Each flank of a warehouse truck's body needs a frame to hold its covers and prop its roof. The same piece must serve left and right, 600 a year. Coordinates are x from the fork face and z from the floor, in mm.

The frame stands on a deck at z = 322, against the mast wall at x = 238, and meets the roof's edge at z = 1,258 to 1,268. Its outer face is the plane on which a 2 mm cover and a 4 mm side panel lie. Their M6 screws come at (353, 345), (343, 660), (331, 985), (298, 1,162) and (258, 1,294).

Two fittings reach inward through it: a sounder of 56 mm diameter at (278, 1,082), and a charging socket of 32 x 54 at (284, 497), with its leads. The covers' top edge falls from z = 1,315 at x = 238 by 1 in 5, and the frame must stay under it. Loads are light: the covers, and steadying the roof.

A flat plate does all of this, so the frame is laser-cut from 10 mm S235 with no bends and simply turned over for the other side. Ten millimetres gives the M6 cover screws a full thread without nuts, which nobody could reach once the body is closed.

The front edge slopes from x = 368 at the foot to 345 at the top. It follows the line of the screws and leaves at least 11 mm of plate outside the lower three holes. The top edge runs 4 mm below the covers' rim, at the same slope.

A 62 mm hole passes the sounder with 3 mm all round. A window 74 x 160 lets the charging socket and its leads through. A second window, 63 x 220, takes out 1.1 kg between two screws.

CAD program (CadQuery, mm):

```python
"""Side frame. Takes the screws of side panel, front cover and hood.

Drawn lying flat: x runs from the fork face, y is the height from the floor, and the thickness runs along z.
"""

import cadquery as cq

MAST_FRONT = 230
BULKHEAD_T = 8
SIDE_FRAME_T = 10
WALL_X = MAST_FRONT + BULKHEAD_T
SEAT_Z = 322
COVER_REAR = 233
RIM_Z = 1316
RIM_SLOPE = 0.2
PANEL_FOOT_X = 375
COVER_SCREWS, HOOD_SCREWS = [(353, 345), (343, 660), (331, 985)], [(298, 1162), (258, 1294)]
SOUNDER_AT = (278, 1082)


def rim(x):
    """Height of the hood's sloping top edge."""
    return RIM_Z - RIM_SLOPE * (x - COVER_REAR)


def rectangle(x0, x1, y0, y1, radius):
    return (
        cq.Workplane("XY")
        .center((x0 + x1) / 2, (y0 + y1) / 2)
        .rect(x1 - x0, y1 - y0)
        .extrude(SIDE_FRAME_T)
        .edges("|Z")
        .fillet(radius)
    )


front = PANEL_FOOT_X - 7
result = (
    cq.Workplane("XY")
    .polyline([(WALL_X, SEAT_Z), (front, SEAT_Z), (345, rim(345) - 4), (WALL_X, rim(WALL_X) - 4)])
    .close()
    .extrude(SIDE_FRAME_T)
    .cut(rectangle(WALL_X + 14, 326, 420, 580, 10))
    .cut(rectangle(WALL_X + 14, 315, 740, 960, 10))
    .pushPoints([SOUNDER_AT])
    .circle(62 / 2)
    .cutBlind(SIDE_FRAME_T)
    .pushPoints(COVER_SCREWS + HOOD_SCREWS)
    .circle(6 / 2)
    .cutBlind(SIDE_FRAME_T)
)
```
